Inside the base of a floor-standing testing machine, the steel deck rests on two of these members, one along each side wall. From the middle of the member's upper outer edge, the wall's inner face is at 0, the deck's underside lies on top, and two M6 studs hang from the deck 24 mm inward and 105 mm to either side; each has a root flange 7.5 mm across, may sit 1.5 mm out of place, and carries a 17 mm washer under its nut. Corner posts 40 mm wide end 40 mm below the deck under both ends, with 312 mm clear between them, cross members stop 40 mm short of the side wall there, and front and rear walls leave 375 mm of length. The more heavily loaded member carries about 800 N of dead weight, indoors; 400 are needed a year.

The posts and cross members both meet this piece 40 mm from its corner, so an equal angle of 40 x 40 fits without any cutting but the ends. I take 3 mm S235, which welds readily to its neighbours, and saw it to 372 mm, leaving 3 mm in the base. Between the posts the span is 312 mm: 800 x 312/4 = 62,400 N mm on a section modulus of about 1,240 mm3 gives 50 N/mm2, even if the deck lends no stiffness.

The two stud holes are 11 mm. Round a 7.5 mm stud flange that leaves 1.75 mm on every side, enough for the 1.5 mm of scatter, and the 17 mm washer still covers the hole's rim by 3 mm when centred. The holes are the only features.

The model, in CadQuery:

```python
"""Side rail, drawn upside down: the origin is the middle of its upper outer edge, +Y points inward from the wall and +Z down from the deck."""

import cadquery as cq

SIDES = (-1, 1)
BASE_D = 400
SKIN = 2
FRAME_HOLE = 11
ANGLE, ANGLE_T = 40, 3  # frame of equal angle
FRAME_Y = BASE_D / 2 - 2 * SKIN
FRAME_FRONT = -176
SIDE_RAIL_L = FRAME_Y - FRAME_FRONT
RAIL_GAUGE, RAIL_HOLE = 24, 105
RAIL_HOLES = [(s * RAIL_HOLE, RAIL_GAUGE) for s in SIDES]

length = SIDE_RAIL_L

result = (
    cq.Workplane("YZ")
    .polyline([(0, 0), (ANGLE, 0), (ANGLE, ANGLE_T), (ANGLE_T, ANGLE_T), (ANGLE_T, ANGLE), (0, ANGLE)])
    .close()
    .extrude(length / 2, both=True)
    .copyWorkplane(cq.Workplane("XY", origin=(0, 0, ANGLE_T)))
    .pushPoints(RAIL_HOLES)
    .hole(FRAME_HOLE, ANGLE_T)
)
```
